- Last bending link of a paint robot's wrist. Datum: where bend and tool axes cross at right angles.
- It swings between two cheeks 92 mm apart, rounded to a 54 mm radius.
- Bend drive: output face 32 mm to one side, 54 mm diameter, eight M4 on 35.
- Other side: a trunnion with a 44 mm spigot and a 60 mm flange seated 34 mm out; four M3 on 52.
- Tool drive: 60 mm body reaching back to 46 mm from the datum; 78 mm flange seated at 60 mm, six M3 on 69.
- Two mitre gears, 27 mm across, mesh at the datum.
- Peaks: 74 N m bend, 44 N m twist; 20 kg carried 105 mm out.
- Sealed, greased; 40 a year.

Every gram here loads all the axes behind it, so I choose aluminium 6061. Most faces are round about the tool axis. At 40 a year I turn it from bar, then mill the sides.

The body is 86 mm in diameter, which leaves 3 mm to each cheek. Two flats, 68 mm apart, make room for the bend drive and the trunnion's flange. The back edge is chamfered.

From the front, a 60 mm bore takes the tool drive, and a 36 mm bore behind it passes the gear. A 44 mm cross bore enters from the trunnion's side and leaves room for the mitre gears. It stops short of the far side, where a 6 mm web remains, with a shallow recess that centres the hand on the bend drive.

The eight M4 screws go in from inside, through that web. At 74 N m each carries 74 / (8 × 0.0175) = 529 N.

The part in FreeCAD (millimetres):

```python
"""Hand. z points to the tool; the bend axis is x."""

import math
import FreeCAD as App
import Part
from FreeCAD import Vector

CLEAR = {3: 3.4, 4: 4.5, 5: 5.5, 6: 6.6, 8: 9, 10: 11, 12: 13.5, 16: 17.5, 20: 22}  # ISO 273 clearance holes
SLIP = 0.05
MARK_D, MARK_DEEP = 2.5, 2  # home marks: a dot on each side of a joint, in line when its axis is at zero
ON_Z = App.Placement()
ON_X = App.Placement(Vector(0, 0, 0), App.Rotation(Vector(0, 1, 0), Vector(0, 0, 1), Vector(1, 0, 0)))
CENTRE = ((0, 0),)


def polar(r, angle):
    return r * math.cos(math.radians(angle)), r * math.sin(math.radians(angle))


def circle_of(pcd, count, start=0):
    return [polar(pcd / 2, start + 360 * k / count) for k in range(count)]


def holes(d, low, high, points=CENTRE, at=ON_Z):
    axis = at.Rotation.multVec(Vector(0, 0, 1))
    return [Part.makeCylinder(d / 2, high - low, at.multVec(Vector(u, v, low)), axis) for u, v in points]


def home_mark(point, out):
    return Part.makeCylinder(MARK_D / 2, MARK_DEEP + 2, point - out * MARK_DEEP, out)


def turned(profile):
    """A revolve of corners (diameter, z) or (diameter, z, chamfer)."""
    points, corners = [Vector(c[0] / 2, 0, c[1]) for c in profile], []
    for k, (corner, p) in enumerate(zip(profile, points)):
        if len(corner) > 2:
            for q in (points[k - 1], points[(k + 1) % len(points)]):
                corners.append(p + (q - p).normalize() * corner[2])
        else:
            corners.append(p)
    face = Part.Face(Part.makePolygon(corners + corners[:1]))
    return face.revolve(Vector(0, 0, 0), Vector(0, 0, 1), 360)


EAST = Vector(1, 0, 0)

BEND_GEAR = {"out": 54, "out_bolts": circle_of(35, 8, 180 / 8)}
TWIST_GEAR = {"body": 60, "bolts": circle_of(69, 6, 180 / 6)}
WRIST_R = 54
HAND_D = 86
HAND_BACK = -34
HAND_FRONT = 60
HAND_FLAT = 34
HAND_BORE = 44
TRUNNION_SCREWS = circle_of(52, 4, 45)


def hand_blank():
    bore = TWIST_GEAR["body"] + SLIP
    return turned([(0, HAND_BACK), (HAND_D - 14, HAND_BACK), (HAND_D, HAND_BACK + 12), (HAND_D, HAND_FRONT, 1),
                   (bore, HAND_FRONT, 0.5), (bore, 44), (36, 44), (36, 10), (0, 10)])


cuts = []
for x in (-50, HAND_FLAT):
    cuts.append(Part.makeBox(50 - HAND_FLAT, 100, 36 - (HAND_BACK - 1), Vector(x, -50, HAND_BACK - 1)))
cuts += holes(HAND_BORE, -26, HAND_FLAT, at=ON_X)
cuts += holes(BEND_GEAR["out"] + SLIP, -HAND_FLAT, 2 - HAND_FLAT, at=ON_X)
cuts += holes(CLEAR[4], -HAND_FLAT, -26, BEND_GEAR["out_bolts"], ON_X)
cuts += holes(3, HAND_FLAT - 10, HAND_FLAT, TRUNNION_SCREWS, ON_X)
cuts += holes(3, HAND_FRONT - 10, HAND_FRONT, TWIST_GEAR["bolts"])
cuts.append(home_mark(Vector(HAND_D / 2, 0, WRIST_R + 1), EAST))

hand = hand_blank()
for tool in cuts:
    hand = hand.cut(tool)

result = hand.removeSplitter()
Part.show(result)
```
